- Covers the front of an open boat's cockpit and keeps spray off a control box below it.
- Datum: the line across the boat where the cover begins, on the centreline.
- It lies on a flat ramp of the hull that rises forward at 9.3 degrees. The hull is a 6 mm polyethylene skin.
- The opening to be covered is about 475 mm wide at the datum and 200 mm wide at its front end, 198 mm up the ramp.
- A closed filling port of 25 mm, 260 mm up the ramp, should be covered too.
- The gunwales leave about 565 mm of width at the datum, and 140 mm at 330 mm up the ramp.
- Sun, salt spray, an occasional hand. Never removed: the box is reached from the cockpit.
- 60 a year.

Glue and sealant don't hold on polyethylene, and the cover never comes off, so I weld it. That settles the material: HDPE, like the skin. A flat outline at this volume needs no tool; a router cuts it from 8 mm sheet.

The plate is 560 mm wide at its aft edge, which leaves more than 25 mm of ramp under it on each side of the opening. It narrows to 128 mm at its front, 329 mm up the ramp. That follows the gunwales and covers the filling port.

Most of the plate is routed down to 6 mm. A strip 54 mm wide along the centreline keeps the full 8 mm, and a groove 4.8 mm wide and 1 mm deep runs along each side of it. The outer corners behind the taper are rounded to 60 mm.

CAD program (FreeCAD, mm):

```python
"""Foredeck."""

import math
import FreeCAD as App
import Part
from FreeCAD import Vector

RIDGE_HALF = 27
FOREDECK_T = 6
FOREDECK_SHEET = 8
SEAM_W, SEAM_DEPTH = 4.763, 1  # the grooves beside the foredeck's centre strip
FOREDECK_HALF = [(280, 0, 3), (277, 37, 60), (64, 329, 3)]


def outline(rows):
    """The face inside rows (u, v, corner radius)."""
    points = [Vector(r[0], r[1], 0) for r in rows]
    count = len(rows)
    corners = []
    for k, p in enumerate(points):
        radius = rows[k][2]
        a = (points[k - 1] - p).normalize()
        b = (points[(k + 1) % count] - p).normalize()
        half = a.getAngle(b) / 2
        setback = radius / math.tan(half)
        middle = p + (a + b).normalize() * (radius * (1 / math.sin(half) - 1))
        corners.append((p + a * setback, middle, p + b * setback))
    edges = []
    for k, (start, middle, end) in enumerate(corners):
        edges.append(Part.Arc(start, middle, end).toShape())
        edges.append(Part.LineSegment(end, corners[(k + 1) % count][0]).toShape())
    return Part.Face(Part.Wire(edges))


def both_sides(rows):
    """An outline from its starboard half."""
    return rows + [(-r[0], *r[1:]) for r in rows[::-1] if r[0]]


length = FOREDECK_HALF[-1][1]

deck = outline(both_sides(FOREDECK_HALF)).extrude(Vector(0, 0, FOREDECK_T))
ridge = Part.makeBox(2 * RIDGE_HALF, length, FOREDECK_SHEET - FOREDECK_T, Vector(-RIDGE_HALF, 0, FOREDECK_T))
part = deck.fuse(ridge).removeSplitter()
for x in (RIDGE_HALF, -RIDGE_HALF - SEAM_W):
    seam = Part.makeBox(SEAM_W, length + 2, SEAM_DEPTH, Vector(x, -1, FOREDECK_T - SEAM_DEPTH))
    part = part.cut(seam)

result = part.removeSplitter()
Part.show(result)
```
